A wearer of a powered exoskeleton needs a stop button within reach on the chest; this is the housing that holds it. All sizes run from the centre of the front face. The button fits a 16 mm panel hole, reaches 24 mm behind the face and has a nut 22 mm across its corners. A charge lamp, 6 mm thick and 12 long, must be visible to the wearer looking down. The housing hangs on 25 mm webbing, whose flat side faces sideways, from one M4 screw, 37 mm above the centre and 17 behind the face, and a 3 mm lead comes down beside the webbing. A flat lid closes the back with two M3 screws, 19 mm either side of the centre. Snagging may pull the webbing with 100 N. Rain and sweat reach it. Yearly need: 100.

Lug, lamp hole, bosses and cable notch point in different directions, which a nylon powder print gives in one piece without a mould.

The body is a cup 50 mm across and 31.5 deep, with 2.5 mm walls. That leaves 7.5 mm behind the button for its lead to turn. Two 10 mm bosses take heat-set M3 inserts; they begin 14 mm from the centre, so the nut's corners clear them by 3 mm. The lamp sits in the rim, 42° from straight up, and looks up at the wearer.

The lug is 4 mm thick and 28 wide. Beside its 4.5 mm hole, 94 mm² remain, so 100 N gives about 1 MPa of tension. The webbing, 2 mm thick, lies on one face, so its pull runs 3 mm from the lug's middle and adds about 5 MPa of bending. Printed nylon bears some 40, so these 6 MPa are safe. The lead's notch is open to the rear rim: the lead is laid in with its plug already fitted, and the lid then closes over it. The lid doesn't grip it, as the notch is 3 mm deep and the lead 3 mm thick, and a snag would pull at the button's contacts. So a cable tie is drawn tight round the lead just inside the wall, where it can't pass the notch. Its head faces forward, and its band, 1 mm thick, pushes the lead as far off the lid. The front edge is rounded by 3 mm. The outside is painted.

Water runs down the lead to the notch. In a cup without a drain it could rise until it bridges the contacts that the button should open. So silicone fills the notch round the lead at assembly, of the neutral-cure kind, which doesn't corrode contacts. What still seeps in past the lid leaves by a 4 mm drain hole through the rim, straight below the centre and 17 mm behind the face. Surface tension can hold back at most 7 mm of water over such a hole, and the nut begins 11.5 mm above the cup's lowest line.

CAD program (FreeCAD, mm):

```python
"""Stop pod."""

import math
import FreeCAD as App
import Part
from FreeCAD import Vector

POD_D = 50
POD_W = 34
POD_WALL = 2.5
POD_SCREWS = [(-19, 0), (19, 0)]
POD_LEAD = (4, 30)
LAMP_D = 6
LAMP_ANGLE = 48
LAMP_Z = 12
CLEARANCE = {2: 2.4, 2.5: 2.9, 3: 3.4, 4: 4.5, 5: 5.5, 6: 6.6}
X, Y, Z = Vector(1, 0, 0), Vector(0, 1, 0), Vector(0, 0, 1)


def polar(radius, angle, z=0):
    return Vector(radius * math.cos(math.radians(angle)), radius * math.sin(math.radians(angle)), z)


POD_LUG, POD_EYE = 4, POD_D / 2 + 12


def make_stop_pod():
    """Z along its axis, from the button's face; the lug for the lanyard points to +Y."""
    depth = POD_W - POD_WALL
    pod = Part.makeCylinder(POD_D / 2, depth)
    pod = pod.makeFillet(3, [e for e in pod.Edges if e.CenterOfMass.z < 0.01])

    lug = Part.makeBox(POD_LUG, POD_EYE + 9 - (POD_D / 2 - 2), depth - 0.5 - 3, Vector(-POD_LUG, POD_D / 2 - 2, 3))
    lug = lug.makeFillet(3, [e for e in lug.Edges if e.BoundBox.XLength > POD_LUG - 0.01])
    pod = pod.fuse(lug)

    pod = pod.cut(Part.makeCylinder(POD_D / 2 - POD_WALL, depth - POD_WALL, Vector(0, 0, POD_WALL)))
    pod = pod.fuse([Part.makeCylinder(5, depth - POD_WALL, Vector(x, y, POD_WALL)) for x, y in POD_SCREWS])
    pod = pod.removeSplitter()

    for x, y in POD_SCREWS:
        pod = pod.cut(Part.makeCylinder(2, 9, Vector(x, y, depth - 9)))
    pod = pod.cut(Part.makeCylinder(16.2 / 2, POD_WALL))  # 16 mm panel hole
    lamp = Part.makeCylinder((LAMP_D + 0.2) / 2, 3 * POD_WALL, polar(POD_D / 2 - 2 * POD_WALL, LAMP_ANGLE, LAMP_Z), polar(1, LAMP_ANGLE))
    pod = pod.cut(lamp)
    pod = pod.cut(Part.makeCylinder(CLEARANCE[4] / 2, POD_LUG, Vector(-POD_LUG, POD_EYE, POD_W / 2), X))

    # the lead is laid into this notch in silicone, and a cable tie inside the wall holds it
    x, z = POD_LEAD
    y = POD_D / 4
    left, right = Vector(x - 1.5, y, z), Vector(x + 1.5, y, z)
    top_left, top_right = Vector(x - 1.5, y, depth), Vector(x + 1.5, y, depth)
    notch = Part.Wire([
        Part.LineSegment(top_left, left).toShape(),
        Part.Arc(left, Vector(x, y, z - 1.5), right).toShape(),
        Part.LineSegment(right, top_right).toShape(),
        Part.LineSegment(top_right, top_left).toShape(),
    ])
    pod = pod.cut(Part.Face(notch).extrude(Y * (POD_D / 4)))

    pod = pod.cut(Part.makeCylinder(2, POD_D * 3 / 4, Vector(0, -POD_D, POD_W / 2), Y))  # drain, at the lowest line of the cup as it hangs
    return pod.removeSplitter()


result = make_stop_pod()
Part.show(result)
```
